Please design the roof of an outdoor meter socket. It keeps rain out of the box, holds the cover's top edge and carries the conduit hub. Sizes are in mm, from the box's back and from the roof's top face.

- Box: 279.4 wide outside, of 1.52 galvanised sheet; its back stands 3.2 off the wall.
- Cover: 278.8 wide, outer face 107.8 deep, top 7 down, rear flange 3.6 down. Its foot swings out and its top then drops free. Someone may pull it with 250 N.
- Hub: 64 opening centred 44.2 deep, with four 1/4-20 screws on a 63.5 square.
- Closing plate, fitted until a hub is used: 86 square, edges on the roof, underside 5.3 above it, lined with 3.2 foam that must seal opening and screw holes.
- Clamp bar for that plate: 90 x 24, flat against the roof's underside across the opening.

Type 3R, decades outdoors, 100,000 a year.

Water finds corner seams first, so the cap is drawn from one blank of 1.52 mm galvanised DX51D, with closed corners, and then powder coated.

The skirt is 15.7 high. It laps the cover's face by 8.7 and leaves 0.7 in front of it. Inside it measures 279.4, so it lies against the box's sides for spot welding. Four 3 mm holes in the side skirts take the welding jig's pins. The rear skirt uses 1.5 of the 3.2 behind the box.

A rim 3 high surrounds the 64 opening. It squeezes the foam from 3.2 to 5.3 - 3 = 2.3 and stops water on the roof from running in. The screw collars end level with the rim, so the same foam shuts them.

Plain sheet would give a 1/4-20 screw only 1.52/1.27 = 1.2 pitches. Each collar stands on a small boss and has 3.2 mm of thread, or 2.5 pitches. The rim's foot is 76 across, so the clamp bar has 7 mm of flat roof at each end.

The model, in CadQuery:

```python
"""Rain cap."""

import cadquery as cq

T, R = 1.52, 1.52  # 16 gauge sheet, inside bend radius
BEND = T + R
WIDTH = 279.4
JIG_D = 3  # holes in the outer sheet for the pins of the spot-welding jig
CAP_JIGS, CAP_JIG_DROP = (12, 82), 8
SKIRT, CAP_DEPTH = 15.7, 110
CORNER_R = BEND + T  # cap and cover are drawn, with seamless round corners
HUB_AT = (0, -44.2)
HUB_HOLE, HUB_RIM_D, HUB_RISE = 64, 70, 3
HUB_SCREWS = 63.5
HUB_THREAD = 6.35
HUB_COLLAR_H, HUB_BOSS_D = 1.7, 10.5  # the tapped collars stand on bosses, level with the rim


def emboss(sheet, d, rise, places):
    """Raises a flat round top with 45 degree walls from the sheet at each place."""
    form = cq.Workplane("XY").pushPoints(places).circle(d / 2 + rise).extrude(rise, taper=45)
    return sheet.union(form).cut(form.translate((0, 0, -T)))


HUB_COLLARS = [(HUB_AT[0] + u * HUB_SCREWS / 2, HUB_AT[1] + v * HUB_SCREWS / 2, HUB_RISE - HUB_COLLAR_H) for u in (1, -1) for v in (1, -1)]


def cap_pressing():
    """The rain cap as drawn, before it is pierced. Its top face is z = 0."""
    cap = (
        cq.Workplane("XY", origin=(0, (T - CAP_DEPTH) / 2, -SKIRT))
        .rect(WIDTH + 2 * T, CAP_DEPTH + T)
        .extrude(SKIRT)
        .edges("|Z")
        .fillet(CORNER_R)
        .faces(">Z")
        .edges()
        .fillet(BEND)
        .faces("<Z")
        .shell(-T)
    )
    for d, rise, places in ((HUB_RIM_D, HUB_RISE, [HUB_AT]), (HUB_BOSS_D, HUB_RISE - HUB_COLLAR_H, HUB_COLLARS)):
        cap = emboss(cap, d, rise, [at[:2] for at in places])
    return cap


jig_holes = (
    cq.Workplane("YZ")
    .pushPoints([(-depth, -CAP_JIG_DROP) for depth in CAP_JIGS])
    .circle(JIG_D / 2)
    .extrude(WIDTH, both=True)
)
collars = cq.Workplane("XY").pushPoints(HUB_COLLARS).circle((HUB_THREAD + T) / 2).extrude(HUB_COLLAR_H)
hub_top = cq.Workplane("XY", origin=(0, 0, HUB_RISE))

cap = (
    cap_pressing()
    .cut(jig_holes)
    .union(collars)
    .copyWorkplane(hub_top)
    .pushPoints([HUB_AT])
    .hole(HUB_HOLE)
    .copyWorkplane(hub_top)
    .pushPoints([at[:2] for at in HUB_COLLARS])
    .hole(HUB_THREAD)
)

result = cap
```
